We need a tray that forms the underside of a toy quadcopter and holds its cell, circuit board and four arms. Datum: craft centre on the ground, nose to -y; everything stays above z = 0.
- Cell: 20.5 x 37 x 7 mm, long side along y, with 0.5 mm tape below and a 1.5 mm soft pad above. It warms up in use.
- Board: 36 mm wide, from y = -21.4 to 22.4, with a tab under the switch that reaches x = 19.1. Underside at z = 11.8, 0.8 mm thick, the battery socket's pins reaching down to z = 10.3, 1.4 x 4 screws at (13, -6.4) and (-13, 6.4).
- Arms: 5.8 mm round on the diagonals, axes at z = 17.2, ending 16.6 mm from the centre, with wings reaching 0.7 mm below the axis. Screws 1.4 x 6, heads seated at z = 18.8, stand 25 mm out and 5 mm to each side.
- Lid: 38 x 48 mm, with its corners cut off square to the arms 22.1 mm from the centre, meets you at z = 17.2. Its tabs hang into your wall openings and close them from above.
- Access on the board: switch at +x, USB socket rear, lamps at -x, headlight front.

An arm may bring 0.21 N m. Two kinds of arm, for the two senses of rotation, must not be mixed up. Yearly need: 100,000.

The cell sets the depth. Its stack is 9.0 mm high and the board's underside lies at z = 11.8, so with 0.1 mm of play the bay's floor is at 2.7 and its underside at 2.0, clear of the ground. The bay measures 38 x 21.2 mm, and eight slots of 6 x 1.5 mm in its floor let heat out. Its rim and two screw bosses carry the board.

Around the bay the tray's floor rises to z = 10, which saves material. Walls are 0.7 mm, in moulded PA6 for toughness. Everything inside opens upward, so one core forms it.

Each arm lies in a half-round socket on a keel. A boss on each side has a pilot hole 4.3 mm deep, which leaves 0.6 mm beyond the screw's tip. A web inside the wall carries the arm's end, so the arm is held at two places along its root.

The four wall openings run up to the rim and so need no slides. One or two pips under each corner show which arm belongs there.

CAD program (build123d, mm):

```python
"""Belly cover. In an arm's frame, x runs from its rotor's axis toward the craft's centre."""

import functools
import math
from build123d import *

ROTOR_PITCH = 111
DIAGONAL = ROTOR_PITCH / math.sqrt(2)
CORNERS = {  # left is -x, as seen from in front of the nose; heading of the arm toward the body, hand (1 anticlockwise from above), heading of the first blade (not used here)
    "front left": (45, 1, 2.5), "front right": (135, -1, 54), "rear right": (225, 1, 47), "rear left": (315, -1, 108)}
DRAFT = 1
LEAN = math.tan(math.radians(DRAFT))
PIN_DRAFT = 0.7  # of core pins
PIN_LEAN = math.tan(math.radians(PIN_DRAFT))
PLAY = 0.1
LEAD_IN = 0.3
ROOT_ROUND = 0.3  # in inside corners of mouldings
PIP_D, PIP_H, PIP_PITCH = 1.4, 0.3, 2.4  # one pip marks the place of an arm whose rotor turns anticlockwise from above, two that of a clockwise one
PIPS = {1: 1, -1: 2}
UP = (Align.CENTER, Align.CENTER, Align.MIN)
SCREW_D = 1.4
SCREW_L = 4
ARM_SCREW_L = 6
PILOT_D = 1.15
TIP_ROOM = 0.6
BOSS_D = 3.4
ARM_Z, ARM_D, ARM_END = 17.2, 5.8, 61.9
LEDGE_Z = ARM_Z - ARM_D / 2
ROOT_R, WING_Y, WING_D, WING_T = 25, 5, 3.6, 0.7  # a screw on each side of the arm's root passes through the lid and the arm into this part
ROOT_X = DIAGONAL - ROOT_R
BODY_X = 19
BODY_Y = 24
BODY_CORNER = 31.3
BODY_ROUND = 3
BODY_WALL = 0.7
BODY_DRAFT = 0.6
SADDLE_R, SADDLE_WALL, SADDLE_EAR_T = 29, 0.75, 0.9
BOARD_SCREWS = [(13, -6.4), (-13, 6.4)]
FLOOR_Z, BAY_W, BAY_L, BAY_Z, BAY_ROUND = 10, 21.2, 38, 2.7, 0.5
VENT_X, VENT_W, VENT_L, VENT_PITCH = 8.6, 1.5, 6, 8
CRADLE_R, WEB_T, BELLY_PIP_R = 17, 0.8, 18
BOARD_Z, BOARD_T = 11.8, 0.8
LAMP_Y = 4.4  # of the two charge lamps, which look out at -x
PORTS = (  # heading, place along the wall, width, sill, foot of the lid's tab that closes it from above: switch, charging socket, charge lamps, headlight
    (0, 0, 10.4, BOARD_Z, 14.3), (90, 0, 8.4, 12.2, 15.4), (180, -LAMP_Y, 5.6, 12.2, 14.8), (270, 0, 3.4, 11.1, 14.7))


def polar(radius, angle):
    return radius * math.cos(math.radians(angle)), radius * math.sin(math.radians(angle))


def both_sides(half):
    """An outline that is symmetric about x = 0, from its right half."""
    return [*half, *((-x, y) for x, y in reversed(half) if x)]


def outline(points, plane=Plane.XY, radius=0):
    with BuildSketch(plane) as sketch:
        with BuildLine():
            Polyline(*points, close=True)
        make_face()
        if radius:
            fillet(sketch.vertices(), radius)
    return sketch.sketch


def level(z):
    return Plane.XY.offset(z)


def arch(x, width, top, foot):
    """The round-backed section of an arm's socket, flat at its foot."""
    radius = width / 2
    spring_y, spring_z = polar(radius, DRAFT)
    spring_z += top - radius
    foot_y = spring_y + (spring_z - foot) * LEAN
    with BuildSketch(Plane.YZ.offset(x)) as sketch:
        with BuildLine():
            Polyline((-spring_y, spring_z), (-foot_y, foot), (foot_y, foot), (spring_y, spring_z))
            ThreePointArc((spring_y, spring_z), (0, top), (-spring_y, spring_z))
        make_face()
    return sketch.sketch


def arm_arch(x, grow, foot):
    """An arch that clears the arm by so much."""
    return arch(x, ARM_D + 2 * grow, ARM_Z + ARM_D / 2 + grow, foot)


def post(at, diameter, start, end):
    """A drafted round post that has this diameter at its free end."""
    with BuildPart() as part:
        with BuildSketch(level(end)):
            with Locations(at):
                Circle(diameter / 2)
        extrude(amount=start - end, taper=-DRAFT)
    return part.part


def pilot(at, mouth, depth):
    """The cored hole of a thread-forming screw, with a lead-in; a negative depth runs down."""
    lead = math.copysign(LEAD_IN / 2, depth)
    with BuildPart() as part:
        revolve(outline([(0, mouth), (SCREW_D / 2, mouth), (PILOT_D / 2, mouth + lead), (PILOT_D / 2 - abs(depth) * PIN_LEAN, mouth + depth), (0, mouth + depth)], Plane.XZ), Axis.Z)
    return part.part.moved(Location(at))


def pilot_depth(clamped, length=SCREW_L):
    return length - clamped + TIP_ROOM


def pip(at):
    """A low round mark that hangs under a face."""
    with BuildPart() as mark:
        with Locations(Vector(at) - Vector(0, 0, PIP_H)):
            Cone(PIP_D / 2 - PIP_H, PIP_D / 2 + PIP_H, 2 * PIP_H, align=UP)
    return mark.part


WINGS = [(ROOT_X, side * WING_Y) for side in (-1, 1)]


def wing_plan(z, grow=0):
    """Across the arm's root, round its two screws."""
    with BuildSketch(level(z)) as sketch:
        with Locations((ROOT_X, 0)):
            SlotCenterToCenter(2 * WING_Y, WING_D + 2 * grow, rotation=90)
    return sketch.sketch


HEADINGS = [heading for heading, _, _ in CORNERS.values()]
UNITS = [Location(polar(DIAGONAL, heading + 180), heading) for heading in HEADINGS]
SADDLE_X = DIAGONAL - SADDLE_R
WALL_X = DIAGONAL - BODY_CORNER / math.sqrt(2)  # where an arm enters the body
SOCKET_END = WALL_X + 2 * BODY_WALL


def body_plan(z, inset=0):
    x, y, corner = BODY_X - inset, BODY_Y - inset, BODY_CORNER - inset * math.sqrt(2)
    return outline(both_sides([(corner - y, -y), (x, x - corner), (x, corner - x), (corner - y, y)]), level(z), BODY_ROUND - inset)


def port_block(port, foot, play, near, far):
    """Fills a port of the belly cover's wall from this height to the seam, less its play, between two depths under the wall's outer face."""
    heading, place, width, sill, _ = port
    face = BODY_Y if heading % 180 else BODY_X
    section = both_sides([(width / 2 - play + (z - sill) * LEAN, z) for z in (foot, ARM_Z)])
    with BuildPart() as block:
        extrude(outline([(place + y, z) for y, z in section], Plane.YZ.offset(face - far)), far - near, dir=(1, 0, 0))
    return block.part.rotate(Axis.Z, heading)


def half_saddle(side, grow, start, end):
    """The upper (1) or lower (-1) half of an arm's socket, or its hollow, in the arm's frame."""
    with BuildPart() as half:
        extrude(arm_arch(start, grow, ARM_Z), end - start, dir=(1, 0, 0))
        if side < 0:
            mirror(about=level(ARM_Z), mode=Mode.REPLACE)
    return half.part


def saddle_room(side):
    """What an arm's root and its wings take out of the lid (1) or the belly cover (-1)."""
    with BuildPart() as room:
        add(half_saddle(side, PLAY / 4, SADDLE_X - 1, ARM_END + 1))
        extrude(wing_plan(ARM_Z, PLAY), side * WING_T)
    return room.part


def bay_plan(z, grow=0):
    with BuildSketch(level(z)) as sketch:
        RectangleRounded(BAY_W + 2 * grow, BAY_L + 2 * grow, BAY_ROUND + grow)
    return sketch.sketch


ARM_PILOT = pilot_depth(SADDLE_EAR_T + 2 * WING_T, ARM_SCREW_L)
BOARD_PILOT = pilot_depth(BOARD_T)


def belly_socket():
    """The lower half of an arm's socket, on a keel, with a screw boss on each side, in the arm's frame."""
    top, keel_z = ARM_Z - WING_T, LEDGE_Z - SADDLE_WALL / 2
    foot = top - ARM_PILOT - BODY_WALL
    with BuildPart() as socket:
        add(half_saddle(-1, SADDLE_WALL, SADDLE_X, SOCKET_END))
        add([post(at, BOSS_D - LEAD_IN, top, foot) for at in WINGS])
        with BuildSketch(level(foot + 1)):
            with Locations((ROOT_X, 0)):
                Rectangle(WEB_T, 2 * WING_Y)
            with Locations(*WINGS):
                Rectangle(SOCKET_END - ROOT_X, WEB_T, align=(Align.MIN, Align.CENTER))
        extrude(amount=top - foot - 1, taper=-BODY_DRAFT)
        for z, x, width in ((FLOOR_Z, WALL_X + LEAD_IN, WEB_T), (keel_z, SADDLE_X + LEAD_IN, WEB_T + PLAY)):
            with BuildSketch(level(z)):
                with Locations((SOCKET_END, 0)):
                    Rectangle(SOCKET_END - x, width, align=(Align.MAX, Align.CENTER))
        loft()
    return socket.part


def belly_cradle():
    """The web that the arm's end lies on, in the arm's frame."""
    with BuildPart() as cradle:
        with BuildSketch(level(LEDGE_Z - PLAY / 2)):
            with Locations((DIAGONAL - CRADLE_R, 0)):
                Rectangle(DIAGONAL - CRADLE_R - WALL_X - BODY_WALL / 2, WEB_T, align=(Align.MAX, Align.CENTER))
        extrude(amount=FLOOR_Z - LEDGE_Z, taper=-BODY_DRAFT)
    return cradle.part


@functools.cache
def make_belly_cover():
    under = FLOOR_Z - BODY_WALL
    with BuildPart() as belly:
        # tray
        extrude(body_plan(ARM_Z), under - ARM_Z, taper=BODY_DRAFT)
        with Locations(*UNITS):
            add(belly_socket())
        extrude(body_plan(ARM_Z, BODY_WALL), FLOOR_Z - ARM_Z, taper=BODY_DRAFT, mode=Mode.SUBTRACT)
        # vented bay for the cell; the board lies on its rim and on two bosses
        extrude(bay_plan(BAY_Z - BODY_WALL, BODY_WALL - PLAY / 2), under - BAY_Z + BODY_WALL, taper=-BODY_DRAFT)
        fillet(belly.edges().group_by(Axis.Z)[0], BODY_WALL)
        extrude(bay_plan(FLOOR_Z, BODY_WALL + PLAY), BOARD_Z - FLOOR_Z)
        add([post(at, BOSS_D, under, BOARD_Z - BOARD_PILOT - BODY_WALL) for at in BOARD_SCREWS])
        add([post(at, BOSS_D, FLOOR_Z, BOARD_Z) for at in BOARD_SCREWS])
        extrude(bay_plan(BAY_Z), BOARD_Z - BAY_Z, taper=-BODY_DRAFT, mode=Mode.SUBTRACT)
        fillet(belly.edges().filter_by_position(Axis.Z, BAY_Z - 0.01, BAY_Z + 0.01), ROOT_ROUND)
        with BuildSketch(level(BAY_Z)):
            with GridLocations(2 * VENT_X, VENT_PITCH, 2, 4):
                SlotOverall(VENT_L, VENT_W, rotation=90)
        extrude(amount=-BODY_WALL, mode=Mode.SUBTRACT)
        add([pilot(at, BOARD_Z, -BOARD_PILOT) for at in BOARD_SCREWS], mode=Mode.SUBTRACT)
        with Locations(*UNITS):
            add(belly_cradle())
            add([saddle_room(-1), *(pilot(at, ARM_Z - WING_T, -ARM_PILOT) for at in WINGS)], mode=Mode.SUBTRACT)
        add([port_block(port, port[3], 0, -1, BODY_WALL + LEAD_IN) for port in PORTS], mode=Mode.SUBTRACT)
        add([pip((*polar(BELLY_PIP_R + k * PIP_PITCH, heading + 180), under)) for heading, hand, _ in CORNERS.values() for k in range(PIPS[hand])])
    return belly.part


result = make_belly_cover()
```
